- Closes a service opening in the flat back of a welding manipulator's column. Chain and counterweight run behind it, and a fitter opens it only to reach the chain's end bolt.
- Datum: the middle of the opening, which is 110 mm wide and 90 mm high with 20 mm corners.
- The column's wall is 12 mm thick, with M5 threads at 62.5 mm to either side and 45 mm above and below.
- Leave free: a slot that begins 75 mm below the middle, a lifting lug 68 mm above it, and a cable tie base 73.5 mm to one side.
- Nothing may project into the column, where the counterweight passes.
- No load except a knock or a leaning hand. Flux dust settles everywhere.
- 30 a year.

The opening admits a hand, and a counterweight moves behind it, so it needs a cover that comes off only with a tool.

A flat plate on the outside does this and leaves the inside of the column free. It is laser cut from 2 mm S235, holes included, and needs no bend.

- **Size:** 140 x 120 mm, which laps the opening by 15 mm all round. It ends 15 mm above the slot, 8 mm below the lifting lug and 3.5 mm from the cable tie base.
- **Holes:** four of 5.5 mm for M5 screws, on the column's threads. They sit in the middle of the side laps, 7.5 mm from the opening and 7.5 mm from the cover's edge.
- **Screws:** 12 mm long. They enter the 12 mm wall by 10 mm, so no tip stands out inside.
- **Corners:** rounded to 8 mm.

The part in OpenSCAD (millimetres):

```openscad
// Hatch cover. With the carriage parked, the counterweight's chain bolt stands behind it.

$fn = 96;

CLEAR_5 = 5.5;
CORNERS = [[-1, -1], [1, -1], [1, 1], [-1, 1]];
HATCH_W = 110;
HATCH_H = 90;
HATCH_LAP = 15;
HATCH_T = 2;
HATCH_R = 8;
HATCH_SCREWS = [for (c = CORNERS) [c[0] * (HATCH_W + HATCH_LAP) / 2, c[1] * HATCH_H / 2]];

// A rectangle with round corners.
module rounded_rectangle(u, v, r) {
    offset(r)
        square([u - 2 * r, v - 2 * r], center = true);
}

translate([0, HATCH_T, 0])
    rotate([90, 0, 0])
        linear_extrude(HATCH_T)
            difference() {
                rounded_rectangle(HATCH_W + 2 * HATCH_LAP, HATCH_H + 2 * HATCH_LAP, HATCH_R);
                for (spot = HATCH_SCREWS)
                    translate(spot)
                        circle(d = CLEAR_5);
            }
```
